- Closes a fuse switch's hinged cover over live parts at 690 V, 8 kV impulse; keeps fingers out, resists flame.
- Datum (mm): middle of the seat's lower edge; x right, y up, depth behind the cover's front. This curves to radius 243, crown at y 58.2.
- Seat: 0.4 deep, 81.4 long, 83.4 wide below, 99.4 above, corners R7.2. Opening 1.4 smaller all round, end walls 10.6 (lower) and 16.3 deep.
- Live lug heads, 25 wide at x 0 and ±34, sweep y 16 to 26 and 63 to 73. Screw heads at those x, y 31.7, lie 1.0 deep.
- 2 mm voltage probes enter at those x, y 7.2 and 74.2.
- Hooks have room behind the end walls at x ±(19 to 29) below, between barriers and the probes' guide tubes, and ±(17 to 21) above, between barriers and contact caps.
- Show and retain a 31 x 9.5 label at (-22, 86.9), where the seat extends to y 92.4, 33.4 wide, and a coloured marker at (16.1, 8.2), 1.1 deep.
- 50,000 a year.

Label and marker must be seen through a part that also insulates live lugs. That asks for clear, flame-retardant polycarbonate, injection moulded in a polished tool; acrylic is as clear but burns.

The pane is 1.6 mm thick, so 8 kV puts 5 kV/mm across it, well under the 15 kV/mm or so that PC withstands. It stands 1.2 mm proud of the front. Set flush, it would foul the screw heads by 0.6 mm.

Four hooks catch 0.7 mm behind the opening's end walls, and sealant closes the seam. The shorter pair strains about 1.4% going in (1.5 x 1.4 x 0.72 / 10.3²), which PC takes. Notches in the pane above the barbs let the mould form them without slides. They end at the hooks' outer faces, so each hook joins the pane over its full 1.4 mm. Notches 0.55 mm deeper would leave only 0.85 mm of the shorter pair joined, where the strain could reach 3.8% (1.4 x (1.4 / 0.85)²), too near the 4% or so that PC takes once. All four notches open past the end walls, 5.2 mm wide, so sealant must fill them too.

Six ringed 2.2 mm holes admit the probe. Only the lower three have guide tubes behind them, because upper tubes would block the lug heads. A 28 mm wide tab retains the label.

The part in build123d (millimetres):

```python
"""Window, placed as in the switch: the brief's datum is at (0, 39.8, 71.4), and z points out of the front."""

from math import cos, radians, tan
from build123d import *

HALF = 53
RIM = 46
THIN = 1.4
DRAFT = 0.5
PLAY = 0.2
PITCH = 34
POLES = (-PITCH, 0, PITCH)
BARB = 0.92
FACE_R, CROWN_Y, CROWN_Z = 243, 98, 78.5
TOP = CROWN_Z + 1.5  # guide tubes and hooks start here and are trimmed to the cover's curved front
SCOOP_R, SCOOP_AT = 31.3, (166, 78)
HEEL_Y, HEEL_ANGLE, HEEL_R, BROW_Y = 19, 24, 0.8, 154
PANE_Y, PANE_HALF, PANE_R, PANE_T, LEDGE = (40, 121), (41.5, 49.5), 7, 1.6, 1.2
PANE_IN = 0.4  # depth of the window's seat
PANE_OUT = PANE_IN - PANE_T
HOOK_X, HOOK_W = (22, 19.2), 3.2
PROBE_Y, PROBE_D, RING_D, TUBE_D = (47, 114), 2.2, 10, 9
FINGER = [(2.5, 108), (2.5, 84, 20), (7, 68, 20), (7, 55, 2)]  # half of the relief along each pole
LABEL_AT = (-22, 126.7)
LABEL_SIZE = (31, 9.5)
BLADE_Z = 28
LIP_T = 1.8
SHELF = BLADE_Z + 35 - LIP_T


def outline(corners, mode=Mode.ADD):
    """Sketches a polygon; a third number rounds its corner."""
    with BuildSketch() as shape:
        Polygon(*[c[:2] for c in corners], align=None)
        for corner in corners:
            if len(corner) == 3:
                fillet(shape.vertices().sort_by_distance((*corner[:2], 0))[0], corner[2])
    add(shape.sketch, mode=mode)


def side(x):
    return Plane.YZ.offset(x)


def level(z):
    return Plane.XY.offset(z)


def wall(profile, x0, x1, z, left=DRAFT, right=DRAFT):
    """A profile from x0 to x1 at height z, whose flanks lean in toward +z by their draft."""
    with BuildPart() as solid:
        with BuildSketch(side(x0 - 10)):
            outline(profile) if isinstance(profile, list) else add(profile)
        extrude(amount=x1 - x0 + 20)
        split(bisect_by=Plane((x0, 0, z), z_dir=(1, 0, -tan(radians(left)))))
        split(bisect_by=Plane((x1, 0, z), z_dir=(-1, 0, -tan(radians(right)))))
    return solid.part


def pins(places, d, z0, z1, mode=Mode.ADD, draft=DRAFT):
    """Round bosses or holes that narrow from z0 to z1."""
    radii = (d / 2, d / 2 - abs(z1 - z0) * tan(radians(draft)))
    with Locations(*[(x, y, (z0 + z1) / 2) for x, y in places]):
        Cone(*(radii if z1 > z0 else radii[::-1]), abs(z1 - z0), mode=mode)


def face_disc(inset, mode=Mode.ADD):
    """Sketches all that lies this far behind the cover's curved front."""
    with Locations((CROWN_Y, CROWN_Z - FACE_R)):
        Circle(FACE_R - inset, mode=mode)


def cover_profile(inset, back=RIM):
    """The cover from the side: slanted heel, curved front and the scoop under the handle."""
    heel, lean = HEEL_Y + inset / cos(radians(HEEL_ANGLE)), tan(radians(HEEL_ANGLE))
    with BuildSketch() as profile:
        outline([(heel + (back - RIM) * lean, back, HEEL_R), (heel + (CROWN_Z + 1 - RIM) * lean, CROWN_Z + 1), (BROW_Y + inset, CROWN_Z + 1), (BROW_Y + inset, back)])
        face_disc(inset, Mode.INTERSECT)
        with Locations(SCOOP_AT):
            Circle(SCOOP_R + inset, mode=Mode.SUBTRACT)
    return profile.sketch


def pane(grow):
    """The window's outline."""
    (y0, y1), (low, high), r = PANE_Y, PANE_HALF, PANE_R + grow
    return [(-low - grow, y0 - grow, r), (low + grow, y0 - grow, r), (high + grow, y1 + grow, r), (-high - grow, y1 + grow, r)]


def label_tab(grow, short=0):
    """The outline of the window's tab over the label."""
    (x, y), (w, h) = LABEL_AT, LABEL_SIZE
    x0, x1, top = x - w / 2 - 1 - grow, x + w / 2 + 1 + grow - short, y + h / 2 + 0.5 + grow
    return [(x0, PANE_Y[1] - 1), (x1, PANE_Y[1] - 1), (x1, top, 1.5), (x0, top, 1.5)]


def skin(plan, outer, inner):
    """A plan shape laid on the cover's front, between two depths behind it."""
    with BuildPart() as layer:
        with BuildSketch(side(0)):
            face_disc(outer)
            face_disc(inner, Mode.SUBTRACT)
        extrude(amount=HALF, both=True)
        with BuildSketch(level(RIM)):
            outline(plan) if isinstance(plan, list) else add(plan)
        extrude(amount=RIM, mode=Mode.INTERSECT)
    return layer.part


def window_hooks():
    """Where the hooks stand; each looks outward along its y."""
    return [Location((x, y - way * (LEDGE + PLAY), 0), 90 - 90 * way) for way, y, off in zip((-1, 1), PANE_Y, HOOK_X) for x in (-off, off)]


with BuildSketch() as rings, Locations(*[(x, y) for x in POLES for y in PROBE_Y]):
    Circle(RING_D / 2)
    Circle(RING_D / 2 - 1.2, mode=Mode.SUBTRACT)
with BuildSketch() as ribs, Locations(*[(x, 0) for x in POLES]):
    outline(FINGER + [(-x, *rest) for x, *rest in reversed(FINGER)])
with BuildPart() as window:
    for plan in (pane(0), label_tab(0, short=5)):
        add(skin(plan, PANE_OUT, PANE_IN))
    add(skin(rings.sketch, PANE_OUT - 0.8, 0))
    add(skin(ribs.sketch, PANE_OUT - 0.4, 0))
    # Guide tubes and holes for a voltage probe
    tubes = [(x, PROBE_Y[0]) for x in POLES]
    with BuildPart():
        pins(tubes, TUBE_D, TOP, SHELF + 1)
        pins(tubes, TUBE_D - 2 * THIN, SHELF + 1, TOP, Mode.SUBTRACT)
        add(wall(cover_profile(0), -HALF, HALF, 0), mode=Mode.INTERSECT)
    with Locations(*[(x, y, CROWN_Z) for x in POLES for y in PROBE_Y]):
        Hole(PROBE_D / 2)
    under = SHELF - 0.1
    # Each notch carries on its hook's outer face, so that the hook keeps its whole root
    with Locations(*window_hooks()):
        add(wall([(-1, TOP), (0, under), (1.8, under), (2, TOP)], -HOOK_W / 2 - 1, HOOK_W / 2 + 1, TOP, -DRAFT, -DRAFT), mode=Mode.SUBTRACT)
    with BuildPart():
        with Locations(*window_hooks()):
            add(wall([(-1, TOP), (0, under), (BARB, under), (BARB, under - 0.4), (-0.4, under - 2.4), (-1.3, under - 2.4), (-2.4, TOP)],
                     -HOOK_W / 2, HOOK_W / 2, TOP, -DRAFT, -DRAFT))
        add(wall(cover_profile(0), -HALF, HALF, 0), mode=Mode.INTERSECT)

result = window.part
```
